Design one of the two members that together form a quadcopter's arm; 3,200 are needed a year. Distances run in mm from the motor's axis toward the body, heights from the member's lower edge: the motor's seat, 11 high, has M3 threads at -5.3 and 9.7, height 5.2; the root block, 15 long and 20 high, has M3 threads at 165, heights 6.8 and 13.2; belly and deck lie 20 apart and have slots 7.05 long and 6.2 wide with 1.1 corners, centred at 166, 1.4 deep in the belly and 1.5 in the deck. A cover for the motor's leads is bonded to one face from 47 to 128, heights 3.2 to 13.2. The motor's full thrust puts 17.5 N upward on this member, under a propeller whose wash it should block as little as possible.

With 17.5 N at the end of a 165 mm lever, depth matters more than thickness. I make the member a lattice plate on edge, 4 thick, 11 high at the motor and 20 at the body, so the wash meets only a 4 mm edge.

It is routed from 6061-T6 sheet in one set-up. The chords are 2.2 high and the webs 2 wide. The bays lengthen toward the root as the plate deepens, which keeps the braces at about 35 degrees. The highest chord force, at the last post, is 17.5 x 153 / 17.5 = 153 N, or 17 MPa.

At the root, tabs 7 long and 1.3 high enter both slots and carry the moment as a couple: 17.5 x 166 / 21 = 138 N each. The screws then only clamp. Round reliefs of 1.6 radius clear the corner that the cutter would leave beside each tab. Both faces are alike, so the plate can be turned over and left and right arms share it.

The part in CadQuery (millimetres):

```python
"""Inner truss."""

from math import atan2, degrees
import cadquery as cq

SIDES = (1, -1)
BOX_H = 20
M3_CLEAR = 3.2
TRUSS_T = 4
TRUSS_TIP = -11
TIP_H = 11
TIP_FLAT = 14
CHORD, WEB, WINDOW_R = 2.2, 2, 0.8
TIP_SCREWS, TIP_SCREW_H, TIP_WINDOW = (-5.3, 9.7), 5.2, (5, 4.2)
INNER_POSTS, INNER_ROOT = (15.5, 28, 42.5, 58, 75, 92.5, 111, 130.5, 153), 165
ROOT_OVERHANG, ROOT_SCREW_PITCH = 4.5, 6.4
TAB_L = 7
TAB_H = 1.3
TAB_RELIEF = 1.6
BLOCK_L = 15
LEAD_IN = 0.3

posts = INNER_POSTS
root = INNER_ROOT

full, end = root - BLOCK_L / 2, root + ROOT_OVERHANG
top = lambda s: TIP_H + (BOX_H - TIP_H) * (s - TIP_FLAT) / (full - TIP_FLAT)
tab = end - TAB_L

# outline with the root tabs and their relief arcs
truss = (
    cq.Workplane("XY")
    .moveTo(TRUSS_TIP, 0)
    .lineTo(tab - 2 * TAB_RELIEF, 0)
    .threePointArc((tab - TAB_RELIEF, TAB_RELIEF), (tab, 0))
    .lineTo(tab, LEAD_IN - TAB_H)
    .lineTo(tab + LEAD_IN, -TAB_H)
    .lineTo(end - LEAD_IN, -TAB_H)
    .lineTo(end, LEAD_IN - TAB_H)
    .lineTo(end, BOX_H + TAB_H - LEAD_IN)
    .lineTo(end - LEAD_IN, BOX_H + TAB_H)
    .lineTo(tab + LEAD_IN, BOX_H + TAB_H)
    .lineTo(tab, BOX_H + TAB_H - LEAD_IN)
    .lineTo(tab, BOX_H)
    .threePointArc((tab - TAB_RELIEF, BOX_H - TAB_RELIEF), (tab - 2 * TAB_RELIEF, BOX_H))
    .lineTo(full, BOX_H)
    .lineTo(TIP_FLAT, TIP_H)
    .lineTo(TRUSS_TIP, TIP_H)
    .close()
    .extrude(TRUSS_T / 2, both=True)
)

# bays between the posts, each split by a diagonal brace
for k, (a, b) in enumerate(zip(posts, posts[1:])):
    a, b = a + WEB / 2, b - WEB / 2
    low_a, low_b, high_a, high_b = (a, CHORD), (b, CHORD), (a, top(a) - CHORD), (b, top(b) - CHORD)
    start, stop = (low_a, high_b) if k % 2 == 0 else (high_a, low_b)
    brace = (
        cq.Workplane("XY")
        .box(2 * (b - a), WEB, TRUSS_T)
        .rotate((0, 0, 0), (0, 0, 1), degrees(atan2(stop[1] - start[1], b - a)))
        .translate(((a + b) / 2, (start[1] + stop[1]) / 2, 0))
    )
    bay = (
        cq.Workplane("XY")
        .polyline([low_a, low_b, high_b, high_a])
        .close()
        .extrude(TRUSS_T / 2, both=True)
        .cut(brace)
        .edges("|Z")
        .fillet(WINDOW_R)
    )
    truss = truss.cut(bay)

tip_window = (
    cq.Workplane("XY", origin=(sum(TIP_SCREWS) / 2, TIP_SCREW_H, 0))
    .box(*TIP_WINDOW, TRUSS_T)
    .edges("|Z")
    .fillet(WINDOW_R)
)
screws = [(s, TIP_SCREW_H) for s in TIP_SCREWS] + [(root, BOX_H / 2 + k * ROOT_SCREW_PITCH / 2) for k in SIDES]

result = (
    truss.cut(tip_window)
    .faces(">Z")
    .workplane(origin=(0, 0, 0))
    .pushPoints(screws)
    .hole(M3_CLEAR)
)
```
